We need the body of a small electric cylinder, 500 a year. Datum: centre of the rear end face, z forward; the front end is at z = 317 mm.

A ram slides inside on a guide ring of 42 mm nominal diameter. Its 6 mm wide key reaches radius 23 on the diagonal between +X and -Y and needs 0.5 mm side play. Air must get past the ram and leave at z = 313.5 on the -Y side.

Each end takes a 42 mm spigot and four M4 screws on a 42 mm square, reaching 10.5 mm in. The front spigot is 35 mm long; a 3 mm wide groove round it at z = 313.5 leads the air to its outlet. The ram's magnet has its middle at z = 26 retracted and 226 extended; switches for 4 mm slots must slide to within 4 mm of both. At z = 20 on -Y, a 3 mm grease nozzle must enter, and an M5 plug with an 8 mm head then closes the hole.

Axial load is 1,500 N either way. Neighbouring machines leave 60 mm across Y.

Slots, keyways and screw holes all run lengthwise, so one extruded 6063-T6 section can carry them. At 500 a year, about 160 m of profile, that pays for the die.

I make it 52 mm square. The 42 mm bore then leaves room for two 5 mm deep switch slots on each face. The keyways go on a diagonal, where the corner gives them metal; the wall between keyway and slot floor is about 2 mm. There are two opposite keyways, 6.5 mm wide: one guides the key, the other passes air.

Screw channels are extruded at 3.3 mm, the core size of M4, and tapped 13 mm deep at each end. The bore is honed and anodised for the sliding ring, with a 1 mm lead-in at the rear. The M5 port has a flat 8.5 mm seat for its plug, and a 2.5 mm hole at the front lets the air out.

The part in FreeCAD (millimetres):

```python
"""Barrel."""

import FreeCAD as App
import Part
from FreeCAD import Vector

PITCH = {2.5: 0.45, 3: 0.5, 4: 0.7, 5: 0.8, 6: 1}  # ISO coarse threads
BARREL_W, BARREL_L, BARREL_R = 52, 317, 4
BORE_D, BORE_LEAD_IN = 42, 1
KEYWAY_W, KEYWAY_SPAN, KEYWAY_ANGLE = 6.5, 47, 45  # two opposite: one takes the piston's key, the other passes air
TIE_PITCH, TIE_THREAD_L = 42, 13
SLOT_PITCH, SLOT_MOUTH, SLOT_LIP, SLOT_W, SLOT_DEPTH, SLOT_R = 28, 3, 1, 4.4, 5, 0.5  # for 4 mm switches
PANEL_W, PANEL_R = 18.5, 25.5  # the barrel's round wall shows in the middle of each face
PORT_Z = 20
PORT_SEAT_D = 8.5
PORT_D = 5
PORT_SEAT_DEPTH = 1
VENT_D, VENT_DROP = 2.5, 3.5


def corners(width, height):
    return [(i * width / 2, j * height / 2) for i, j in ((1, 1), (-1, 1), (-1, -1), (1, -1))]


TIES = corners(TIE_PITCH, TIE_PITCH)
Y = Vector(0, 1, 0)
Z = Vector(0, 0, 1)


def rounded_bar(width, height, radius, x=0, y=0):
    """A bar of the barrel's length, centred on x, y, with its long edges rounded."""
    bar = Part.makeBox(width, height, BARREL_L, Vector(x - width / 2, y - height / 2, 0))
    return bar.makeFillet(radius, [e for e in bar.Edges if e.Length > BARREL_L - 1])


def barrel_profile():
    face = BARREL_W / 2
    # what one face loses: its panel and two switch slots
    outline = Part.makePolygon([
        Vector(-PANEL_W / 2, face, 0),
        Vector(-PANEL_W / 2 + SLOT_DEPTH, face - SLOT_DEPTH, 0),
        Vector(PANEL_W / 2 - SLOT_DEPTH, face - SLOT_DEPTH, 0),
        Vector(PANEL_W / 2, face, 0),
        Vector(-PANEL_W / 2, face, 0),
    ])
    panel = Part.Face(outline).extrude(Vector(0, 0, BARREL_L))
    side = [panel.cut(Part.makeCylinder(PANEL_R, BARREL_L))]
    for x in (-SLOT_PITCH / 2, SLOT_PITCH / 2):
        side.append(Part.makeBox(SLOT_MOUTH, 2 * SLOT_LIP, BARREL_L,
                                 Vector(x - SLOT_MOUTH / 2, face - 2 * SLOT_LIP, 0)))
        height = SLOT_DEPTH - SLOT_LIP
        side.append(rounded_bar(SLOT_W, height, SLOT_R, x, face - SLOT_LIP - height / 2))

    profile = rounded_bar(BARREL_W, BARREL_W, BARREL_R)
    for angle in (0, 90, 180, 270):
        profile = profile.cut([s.rotated(Vector(), Z, angle) for s in side])
    # screw channels at the core size of M4
    profile = profile.cut([Part.makeCylinder((4 - PITCH[4]) / 2, BARREL_L, Vector(x, y, 0)) for x, y in TIES])
    return profile.removeSplitter()


barrel = barrel_profile()

bore = Part.makeCylinder(BORE_D / 2, BARREL_L).multiFuse([
    Part.makeCone(BORE_D / 2 + BORE_LEAD_IN, BORE_D / 2, BORE_LEAD_IN),  # leads the wear ring in
    rounded_bar(KEYWAY_SPAN, KEYWAY_W, SLOT_R),
])
barrel = barrel.cut(bore.rotated(Vector(), Z, KEYWAY_ANGLE + 90))

for z in (0, BARREL_L - TIE_THREAD_L):
    barrel = barrel.cut([Part.makeCylinder(4 / 2, TIE_THREAD_L, Vector(x, y, z)) for x, y in TIES])

port = Vector(0, -PANEL_R, PORT_Z)
vent = Vector(0, -PANEL_R, BARREL_L - VENT_DROP)
barrel = barrel.cut(Part.makeCylinder(PORT_SEAT_D / 2, PORT_SEAT_DEPTH, port, Y))
barrel = barrel.cut(Part.makeCylinder(PORT_D / 2, PANEL_R, port, Y))
barrel = barrel.cut(Part.makeCylinder(VENT_D / 2, PANEL_R, vent, Y))

result = barrel.removeSplitter()
Part.show(result)
```
